A cryopump's coldest surfaces run below 20 K and must not see its room-temperature shell. A shield at about 77 K surrounds them, cooled by a copper station that lifts only 10 W. Depths are below the station's flat face.

- Station: 64 mm across, six M3 threads on 57 mm, the first at 30°. An indium ring, 64 mm outside and 50 mm inside, fills the joint.
- A 1.6 mm capillary runs down 23.5 mm from the axis and must pass freely.
- Shell: 200 mm bore; stay 3 mm clear. It radiates 450 W/m² onto a black surface.
- Inside: cold cones up to 76.4 mm radius, and an inlet louver up to 92.8 mm radius, whose lower edge lies 150.8 mm deep. Enclose both. The inlet face is at 160 mm.
- Four brackets, 10 mm wide, hang the louver from the wall between 108 and 126 mm and pass its heat on.
- High vacuum, baked at 80 °C.
- 300 a year; no money for press tools.

Heat decides this part twice: little may come in from the shell, and what does must flow easily to the station.

About 0.11 m² faces the shell. Black, it would take 0.11 × 450 = 50 W, five times what the station lifts, so the outside is nickel plated. The inside is black, to absorb stray radiation that gets past the louver before it reaches the cones.

I use 1 mm OFHC copper. Along the wall, each watt entering near the rim costs about 0.14 / (500 × 0.0006) = 0.5 K.

The shape is an open cup, which can be spun over a turned former without a press tool. Its 12 mm inside corner is an easy bend for 1 mm sheet. The wall is 94.5 mm in inside radius: 1.7 mm outside the louver and 4.5 mm off the shell. It ends 151 mm below the station, just past the louver's edge.

The 50 mm hole in the top matches the indium ring and clears the capillary by 0.7 mm. Six 3.4 mm holes take the screws.

The model, in build123d:

```python
"""Radiation shield, drawn mouth up: z = 0 is the inside of the closed end, 1.2 mm below the station's face, and z grows towards the inlet."""

from math import cos, radians, sin
from build123d import *

STATION_1_Z = 160
STATION_1_PCD = 57
INDIUM_T = 0.2
SHIELD_R, SHIELD_T, SHIELD_RIM_Z, SHIELD_CORNER, SHIELD_HOLE = 94.5, 1, 9, 12, 50
SHIELD_Z = STATION_1_Z - INDIUM_T - SHIELD_T


def polar(r, angle):
    return r * cos(radians(angle)), r * sin(radians(angle))


def circle_of(pcd, count, start=0):
    return [polar(pcd / 2, start + 360 * k / count) for k in range(count)]


M3_CLEAR = 3.4
SHIELD_HOLES = circle_of(STATION_1_PCD, 6, 30)
DOWN = (Align.CENTER, Align.CENTER, Align.MAX)


def holes(plane, places, d, depth):
    """Holes into the piece in hand, from a plane that looks out of it."""
    with Locations(*[plane.location * Pos(*place) for place in places]):
        Cylinder(d / 2, depth, align=DOWN, mode=Mode.SUBTRACT)


def level(z):
    return Plane.XY.offset(z)


def mandrel(corners, radius):
    with BuildLine() as line:
        FilletPolyline(*corners, radius=radius)
    return line.wire()


def spun(line, t):
    """Sheet of thickness t on the outside of a mandrel."""
    with BuildPart() as piece:
        with BuildSketch(Plane.XZ):
            make_face(line.offset_2d(t, side=Side.RIGHT).edges())
        revolve(axis=Axis.Z)
    return piece.part


SHIELD_LINE = mandrel([(SHIELD_HOLE / 2, 0), (SHIELD_R, 0), (SHIELD_R, SHIELD_Z - SHIELD_RIM_Z)], SHIELD_CORNER)

with BuildPart() as shield:
    add(spun(SHIELD_LINE, SHIELD_T))
    holes(level(0), SHIELD_HOLES, M3_CLEAR, SHIELD_T)

result = shield.part
```
